Cover the pivot on each side of a pair of kitchen scissors, so that food stays out and no metal end shows. The same part serves both sides, so we need 400,000 a year.

Measure from the handle's flat outer face, on the pivot axis:

- The handle has a round window, 14.3 mm across at the face and 14 mm at the bottom.
- Inside stands a steel rim, 11 mm across and 0.76 mm thick, its underside 1.9 mm below the face. On one side the steel narrows below it at 45 degrees. The steel's highest point is 0.6 mm below the face.
- The blade lies 3.1 mm below the face. On one side a spring 10 mm across rests on it.
- On one side the handle turns under the cap.

Stand no more than 3.5 mm proud. Hold against a 50 N pull. It goes through the dishwasher at 70 °C and touches food.

The steel rim is the only thing to hold, so the cap snaps over it. I mould it in polypropylene, which bends without cracking and stands hot detergent.

The shell is 18 mm across, lapping the window by nearly 2 mm all round. It stands 2.3 mm proud, with a wall of about 1.1 mm.

Below it hang eight fingers, 0.8 mm thick and parted by 1 mm slits. Each barb reaches 0.4 mm under the rim. The fingers leave 0.8 mm to the window's wall, enough to spread over the steel. They end 0.25 mm above the blade and clear the spring.

Both faces of the barb slope. The lower one leads it over the rim. The upper one, at 45 degrees, is set 0.1 mm tight, so it draws the shell down on the handle. A square ledge would hold harder but would not strip from the mould, so the 50 N pull has to be tested.

The part in FreeCAD (millimetres):

```python
"""Cap."""

import math

import FreeCAD as App
import Part
from FreeCAD import Vector

HANDLE_T = 9
DRAFT = 2
RIM_D = 11
RIM_Z = 2.6
CAP_D, CAP_EDGE_R = 18, 1.1
CAP_H, CAP_RIM_H, CAP_WALL, ROOT_R = 2.3, 1.3, 1.1, 0.3
FINGERS, FINGER_T, FINGER_TAPER, FINGER_PLAY, SLIT_W = 8, 0.8, 0.1, 0.05, 1
BARB, BARB_LAND, BARB_LEAD, BARB_DRAW = 0.4, 0.15, 0.5, 0.1  # the ramp is drawn into the rim by BARB_DRAW
FACE_Z = HANDLE_T / 2
AXIS = Vector(0, 0, 1)


def cap_skirt():
    """Section of a finger as (r, z), from its root in the dome down the inside and up the outside; both faces of the barb slope."""
    bore, crest = RIM_D / 2 + FINGER_PLAY, RIM_D / 2 - BARB
    catch = RIM_Z - FACE_Z + BARB_DRAW - BARB
    foot = catch - BARB_LAND - BARB_LEAD
    return [(bore, CAP_RIM_H), (bore, catch + bore - crest), (crest, catch), (crest, catch - BARB_LAND), (bore, foot),
            (bore + FINGER_T - FINGER_TAPER, foot), (bore + FINGER_T, CAP_RIM_H)]


def dome_radius(r, drop):
    """Radius of a dome that falls by drop from its crown to the radius r."""
    return (r**2 + drop**2) / (2 * drop)


def is_finger_root(edge):
    """True for the long edges where the fingers meet the underside of the dome."""
    c = edge.CenterOfMass
    on_skirt = RIM_D / 2 - BARB < math.hypot(c.x, c.y) < rim - CAP_WALL
    return on_skirt and c.z > 0 and edge.Length > 2 * FINGER_T


def slit_section(z, length, width):
    """Rectangle across the skirt at the height z."""
    x0, x1, y = RIM_D / 2 - length / 2, RIM_D / 2 + length / 2, width / 2
    return Part.makePolygon([Vector(x0, -y, z), Vector(x1, -y, z), Vector(x1, y, z), Vector(x0, y, z), Vector(x0, -y, z)])


def polar(centre, radius, angle):
    """Point in the XZ plane at an angle from the vertical."""
    return centre + Vector(radius * math.sin(angle), 0, radius * math.cos(angle))


def domed_disc(r, edge_z, crown, edge_r):
    """Solid disc on z = 0 under a dome from crown to edge_z at the radius r, its edge rounded by edge_r."""
    dome_r = dome_radius(r, crown - edge_z)
    centre = Vector(0, 0, crown - dome_r)
    lean = math.asin((r - edge_r) / (dome_r - edge_r))
    edge_centre = polar(centre, dome_r - edge_r, lean)
    top, tangent = Vector(0, 0, crown), polar(centre, dome_r, lean)
    side, bottom = Vector(r, 0, edge_centre.z), Vector(r, 0, 0)
    outline = [
        Part.Arc(top, polar(centre, dome_r, lean / 2), tangent),
        Part.Arc(tangent, polar(edge_centre, edge_r, (lean + math.pi / 2) / 2), side),
        Part.LineSegment(side, bottom),
        Part.LineSegment(bottom, Vector(0, 0, 0)),
        Part.LineSegment(Vector(0, 0, 0), top),
    ]
    return Part.Face(Part.Wire([c.toShape() for c in outline])).revolve(Vector(0, 0, 0), AXIS, 360)


rim, skirt = CAP_D / 2, cap_skirt()
foot = min(z for _, z in skirt)
section = Part.makePolygon([Vector(r, 0, z) for r, z in skirt + skirt[:1]])
cap = Part.Face(section).revolve(Vector(0, 0, 0), AXIS, 360)

# slits between the fingers, wider towards the foot
flare = 2 * (CAP_RIM_H - foot) * math.tan(math.radians(DRAFT))
slit = Part.makeLoft(
    [slit_section(foot, 3 * FINGER_T + flare, SLIT_W + flare), slit_section(CAP_RIM_H, 3 * FINGER_T, SLIT_W)], True
)
for i in range(FINGERS):
    cap = cap.cut(slit.rotated(Vector(0, 0, 0), AXIS, i * 360 / FINGERS))

# dome with its rim
hollow = (rim - CAP_WALL, CAP_RIM_H - CAP_WALL + ROOT_R)
dome = domed_disc(rim, CAP_RIM_H, CAP_H, CAP_EDGE_R).cut(domed_disc(*hollow, CAP_H - CAP_WALL, ROOT_R))

cap = cap.fuse(dome)
result = cap.makeFillet(ROOT_R, [e for e in cap.Edges if is_finger_root(e)])
Part.show(result)
```
